Two of these sit in every caster wheel, one at each side, between a thin axle and a standard ball bearing. Take the bearing's outer face as datum.

- Bearing: 8 mm bore, 7 mm deep. Its inner ring is 12.5 mm across; the outer ring and shields begin at 12.7 mm and turn.
- Behind the bearing is a spacer tube with an 8.2 mm bore, which may lie 0.4 mm off centre until this part enters it.
- The fork's leg stands 1.5 mm outside the datum. The axle clamps leg, this part and inner ring together.
- Axle: 6 mm across.
- The wheel, with these parts in place, is pushed between legs that fit it without play.
- Radial load: 312 N each; no rotation.
- It must slip in by hand.
- 2,000,000 a year.

Everything here stands still and is clamped, so plain C10C steel is enough and no bearing material is needed. Two million a year favour cold forming: a slug is extruded into a flanged cup and its web pierced out, then it is zinc plated.

The sleeve is 7.95 mm across, a slip fit in the bearing. It is 10 mm long, so it passes through the 7 mm bearing and enters the spacer by 3 mm, bringing it into line. A 0.5 mm chamfer leaves its tip 0.6 mm smaller in radius than the spacer's bore, more than the 0.4 mm that the spacer can be off.

The flange is 1.5 mm thick and fills the gap to the leg. At 11.5 mm across it presses on the inner ring only and stays 0.6 mm inside the turning parts. Its outer edge has the same chamfer, to spread the legs as the wheel goes in. The bore is 6.2 mm, for an easy axle fit.

The part in FreeCAD (millimetres):

```python
"""Bush. The flange's underside is at z = 0; the sleeve runs through a bearing into the spacer."""

import FreeCAD as App
import Part
from FreeCAD import Vector

WHEEL_W = 24
BEARING_BORE = 8
LEG_GAP = 27
AXLE_D = 6
HOLE_PLAY = 0.2  # of the axle in the bore
BUSH_D, BUSH_L, FLANGE_D = BEARING_BORE - 0.05, 10, 11.5  # slip fit in the 608, whose inner ring stands still and is clamped
FLANGE_H = (LEG_GAP - WHEEL_W) / 2  # the legs spring to take the wheel set, and the axle draws them tight
BUSH_LEAD = 0.5  # the sleeve's chamfer finds the spacer, the flange's spreads the legs

bore_r = (AXLE_D + HOLE_PLAY) / 2
bush_r = BUSH_D / 2
flange_r = FLANGE_D / 2

profile = Part.makePolygon([
    Vector(bore_r, 0, -BUSH_L),
    Vector(bush_r - BUSH_LEAD, 0, -BUSH_L),
    Vector(bush_r, 0, -BUSH_L + BUSH_LEAD),
    Vector(bush_r, 0, 0),
    Vector(flange_r, 0, 0),
    Vector(flange_r, 0, FLANGE_H - BUSH_LEAD),
    Vector(flange_r - BUSH_LEAD, 0, FLANGE_H),
    Vector(bore_r, 0, FLANGE_H),
    Vector(bore_r, 0, -BUSH_L),
])
bush = Part.Face(profile).revolve(Vector(0, 0, 0), Vector(0, 0, 1), 360)

result = bush
Part.show(result)
```
